Two upright posts guide the rising mast of a robot. Each carries one profile rail and ties two frame plates together. We need 400 a year.

Heights are from the post's lower end:
- The plates' faces are 655 mm apart. Each has a 9 mm hole on the post's axis and two 4.02 mm dowel holes, 8 mm from the axis both ways, on one diagonal.
- Rail: 15 mm wide, 650 mm long, M4 screws every 60 mm from 27.5 to 627.5. It must lie straight and parallel to the other post's rail.
- On the opposite side a sheet carrier is held by M4 screws at 110, 360 and 550.
- Worst load: the rail pulls and pushes with 510 N at two points 120 mm apart, anywhere along it.
- Room: 30 mm square.
- Indoors, some peroxide vapour.

What matters is a straight seat for the rail, square to both ends. I saw the post from flat 6061 bar, face its back, then mill the seat, a shoulder and both ends in one set-up, so that they agree with each other.

The post is 25 mm square. The shoulder stands 1.5 mm high along one side of the 20 mm seat; the 15 mm rail is pushed against it and needs no aligning by eye. The ends have M8 threads and two 3.97 mm reamed holes, where 4 mm dowels press in and place the post in its plates.

Eleven M4 threads take the rail and three on the back the carrier, all 8 mm deep. The rail's couple is 510 × 120 = 61,200 N mm. With a 4 mm hole taken right through, the section's modulus is 2,190 mm³, so the stress is 28 MPa. Straightness sizes the post, not strength.

The model, in OpenSCAD:

```openscad
/*
Rail post. z = 0 is its mid-length, 327.5 above its lower end; the rail lies on the +Y face.

FLOOR_Z, ROOF_Z and CARRIER_ZS are heights above the ground that the robot stands on.
*/

$fn = 96;
eps = 0.01;

PLATE_T = 10;
FLOOR_Z = 330;
ROOF_Z = 995;
FLOOR_TOP = FLOOR_Z + PLATE_T;
FRAME_H = ROOF_Z - FLOOR_TOP;
RAIL_POST = 25;
RAIL_W = 15;
RAIL_SHOULDER = 1.5;
POST_DOWELS = [[-8, -8], [8, 8]];
DOWEL_DEPTH = 10;
RAIL_PITCH = 60;
RAIL_HOLES = 11;
CARRIER_ZS = [450, 700, 890];
PIN_SEAT = 3.97;
PITCH = [[4, 0.7], [8, 1.25]];  // ISO 261, coarse
FLIP = [180, 0, 0];
FRONT = [90, 0, 0];
BACK = [-90, 0, 0];

RAIL_ZS = [for (k = [0 : RAIL_HOLES - 1]) RAIL_PITCH * (k - (RAIL_HOLES - 1) / 2)];
FRAME_MID = FLOOR_TOP + FRAME_H / 2;

// Hole down from z = 0, to a depth.
module hole(diameter, depth) {
    translate([0, 0, -depth])
        cylinder(d = diameter, h = depth + eps);
}

// Blind thread, with the tap drill running on.
module tapped(size, depth) {
    pitch = lookup(size, PITCH);
    hole(size, depth);
    hole(round((size - pitch) * 10) / 10, depth + 3 * pitch);
}

module profile() {
    square(RAIL_POST, center = true);
    // the rail is set against this shoulder
    translate([RAIL_W / 2, 0])
        square([(RAIL_POST - RAIL_W) / 2, RAIL_POST / 2 + RAIL_SHOULDER]);
}

difference() {
    linear_extrude(height = FRAME_H, center = true)
        profile();

    for (end = [[0, 0, 0], FLIP])
        rotate(end)
            translate([0, 0, FRAME_H / 2])
                tapped(8, 13);

    for (p = POST_DOWELS) {
        translate([p[0], p[1], FRAME_H / 2])
            hole(PIN_SEAT, DOWEL_DEPTH + 2);
        translate([p[0], p[1], -FRAME_H / 2])
            rotate(FLIP)
                hole(PIN_SEAT, DOWEL_DEPTH + 2);
    }

    for (z = RAIL_ZS)
        translate([0, RAIL_POST / 2, z])
            rotate(BACK)
                tapped(4, 8);

    for (z = CARRIER_ZS)
        translate([0, -RAIL_POST / 2, z - FRAME_MID])
            rotate(FRONT)
                tapped(4, 8);
}
```
